- Carries a flanged bearing on the outside of a welded column; the bearing holds one end of a lifting shaft.
- Column wall: mild steel, 12 mm thick.
- Bearing flange: 143 mm square, 16 mm thick, four M14 screws on a 111 mm square, centred on the shaft.
- Shaft: 60 mm diameter where it passes through the wall, turning at 28 rpm. It is slid in endways through one wall and its pad with a key already fitted; the key is 18 mm wide and its top is 34 mm from the shaft's axis.
- Load: up to 13 kN downward at the bearing.
- Two per machine, 120 a year, indoors.

An M14 thread in 12 mm of wall would have less than one diameter of engagement. An 8 mm pad brings the steel to 20 mm. A 35 mm screw through the 16 mm flange then has 19 mm of thread.

The pad is laser-cut from S235, the same steel as the wall, and welded to it. Its 143 mm square outline follows the bearing's flange, so the whole flange is supported. The corners have an 8 mm radius.

The middle hole is 74 mm, which leaves 7 mm all round the shaft. The key sets this size: its corners pass 35.2 mm from the axis, 1.8 mm inside the hole's edge. The four screw holes are tapped after welding, through pad and wall in one pass, so that the thread runs on without a step.

The model, in CadQuery:

```python
"""Bearing pad."""

import cadquery as cq

UNIT_W = 143
UNIT_HOLES = 111
UNIT_PAD_T, SHAFT_WAY = 8, 74

pad = (
    cq.Workplane("XY")
    .rect(UNIT_W, UNIT_W)
    .extrude(UNIT_PAD_T)
    .edges("|Z")
    .fillet(8)
    .faces(">Z")
    .workplane(origin=(0, 0, UNIT_PAD_T))
    .hole(SHAFT_WAY)
    .faces(">Z")
    .workplane(origin=(0, 0, UNIT_PAD_T))
    .rect(UNIT_HOLES, UNIT_HOLES, forConstruction=True)
    .vertices()
    .hole(14)
)

result = pad
```
